- Carries reducer, motor and pinion of a rack drive beside a robot's column.
- Datum: pinion axis at the plate's top; x along the rack, y away from the column.
- Reducer on top: pilot 60 x 3 mm, four M6 threads on a 70 mm circle, 20 mm shaft downward. Pinion load: 3000 N peak, 39 mm below the datum.
- A ledge on the column lies on the plate from y -86 to -56, x -34 to 64, with slots for M10 at x -21, 15 and 51, y -70; ±2.5 mm of adjustment.
- Sheet housing round it: inside y -48.5 to 100.5, x -60.5 to 315; M4 at x 92, 192 and 292 on both sides.
- Also M4: cable chain at x 282.5, y 23 and 73, screwed from below; pinion shield at x ±44; sensor box at x 121 and 179, y -25. Earth: M5.
- A fixed wall passes 16 mm below the top. 60 a year.

One flat plate can carry all this, so I laser-cut it from 12 mm S235, drill and tap it, bore the pilot on the mill and paint it, with the threads, the pilot's seat and the faces under reducer, ledge and earth lug masked. Twelve millimetres gives the M10 screws 1.2 diameters of thread and passes the fixed wall with 4 mm to spare.

A 98 mm wide tongue reaches under the ledge and stops 3 mm from the column, which leaves room for the 2.5 mm of mesh adjustment. The pinion's pull, 39 mm below, twists it with 117 N m at peak: 117,000 / (98 x 12² / 3) = 25 MPa.

The reducer's pilot seat is only 4 mm deep, and a 46 mm hole goes on through. Bored to 60 mm all the way, the plate would keep only 1.7 mm of metal beside each M6 screw's hole.

The rest of the outline fills the housing and forms its floor. The housing's M4 threads go into the plate's edges.

The model, in CadQuery:

```python
"""Drive plate."""

import math
import cadquery as cq


def row(count, pitch, middle=0):
    return [middle + (k - (count - 1) / 2) * pitch for k in range(count)]


def pair(half, middle=0):
    return (middle - half, middle + half)


def grid(first, second):
    return [(a, b) for a in first for b in second]


def ring(circle, count, start=45, middle=(0, 0)):
    turns = [math.radians(start + 360 * k / count) for k in range(count)]
    return [(middle[0] + circle / 2 * math.cos(t), middle[1] + circle / 2 * math.sin(t)) for t in turns]


CLEAR = {3: 3.4, 4: 4.5, 5: 5.5, 6: 6.6, 8: 9, 10: 11, 12: 13.5, 16: 17.5}
LEAD_IN = 0.5
SHEET = 1.5
MODULE = 2
PINION_TEETH = 20
RACK_SIZE = 24
GEARBOX_PILOT = 60
GEARBOX_BOLTS, GEARBOX_SEAT, GEARBOX_WAY = ring(70, 4), 4, 46  # the pilot's seat is shallow, so that the screws pass through full metal
X_CHAIN_WIDTH, X_CHAIN_PITCH, X_CHAIN_HELD = 100, 45, 5  # held: links in the run that is screwed down
GUARD_W = 260
BED_AXIS = GUARD_W / 2
RACK_SHOULDER = (4, 6)  # width and height
RACK_Y = GUARD_W + RACK_SHOULDER[0]
COLUMN_EARTH = (170, 88)
COLUMN_W = 180
LEDGE_X = (14, 112)
LEDGE_BOLTS = grid(row(3, 36, 63), [COLUMN_W / 2 + 16])
PINION_Y = RACK_Y + RACK_SIZE - MODULE + MODULE * PINION_TEETH / 2
DRIVE_X = 48
DRIVE_T = 12
DRIVE_Y = PINION_Y - BED_AXIS
HOUSING_Y, HOUSING_LEFT, HOUSING_TOP, RISER_X = (-50, 102), -62, 424, 48.5
ROOF_PATH = [(315, 46), (205, 119), (135, 119), (RISER_X, 156), (RISER_X, HOUSING_TOP)]
HOUSING_BOLT_XS = row(3, 100, 192)
X_BEND = (485, 48)
PINION_GUARD_BOLTS = grid(pair(44), [0])
HUB_SIZE = (70, 30, 16)  # sensor hub
Z_HUB_SPOT = (150, -25)


def shifted(points, a=0, b=0):
    return [(p + a, q + b) for p, q in points]


def foot_bolts(width, pitch, held):
    """The screws of a cable chain's foot: along its run from the bend's axis, and across."""
    return grid([-(held - 0.5) * pitch], pair(width / 4))


def hub_bolts(spot=(0, 0)):
    return grid(pair(HUB_SIZE[0] / 2 - 6, spot[0]), [spot[1]])


X_FOOT_BOLTS = shifted(foot_bolts(X_CHAIN_WIDTH, X_CHAIN_PITCH, X_CHAIN_HELD), *X_BEND)
DRIVE_FRONT, DRIVE_BACK = HOUSING_Y[0] + SHEET, HOUSING_Y[1] - SHEET
TONGUE_X = (LEDGE_X[0] - DRIVE_X, LEDGE_X[1] - DRIVE_X)

left, right, tip = HOUSING_LEFT + SHEET, ROOF_PATH[0][0], COLUMN_W / 2 + 3 - DRIVE_Y
part = (
    cq.Workplane("XY")
    .polyline([
        (left, DRIVE_FRONT),
        (TONGUE_X[0], DRIVE_FRONT),
        (TONGUE_X[0], tip),
        (TONGUE_X[1], tip),
        (TONGUE_X[1], DRIVE_FRONT),
        (right, DRIVE_FRONT),
        (right, DRIVE_BACK),
        (left, DRIVE_BACK),
    ])
    .close()
    .extrude(-DRIVE_T)
    .edges("|Z").edges("<X").fillet(4)
)

# A bored seat with its lead-in
part = (
    part.pushPoints([(0, 0)])
    .cboreHole(GEARBOX_WAY, GEARBOX_PILOT, GEARBOX_SEAT)
    .faces(">Z").edges("%CIRCLE").edges(cq.selectors.RadiusNthSelector(-1))
    .chamfer(LEAD_IN)
)

# A hole of a thread's own diameter is tapped
part = (
    part.pushPoints(GEARBOX_BOLTS).hole(CLEAR[6])
    .pushPoints(shifted(LEDGE_BOLTS, -DRIVE_X, -DRIVE_Y)).hole(10)
    .pushPoints(X_FOOT_BOLTS).hole(CLEAR[4])
    .pushPoints(hub_bolts(Z_HUB_SPOT) + PINION_GUARD_BOLTS).hole(4)
    .pushPoints([COLUMN_EARTH]).hole(5)
)
for level, depth in ((DRIVE_FRONT, -10), (DRIVE_BACK, 10)):
    part = part.cut(
        cq.Workplane("XZ", origin=(0, level, 0))
        .pushPoints(grid(HOUSING_BOLT_XS, [-DRIVE_T / 2]))
        .circle(4 / 2)
        .extrude(depth)
    )

result = part
```
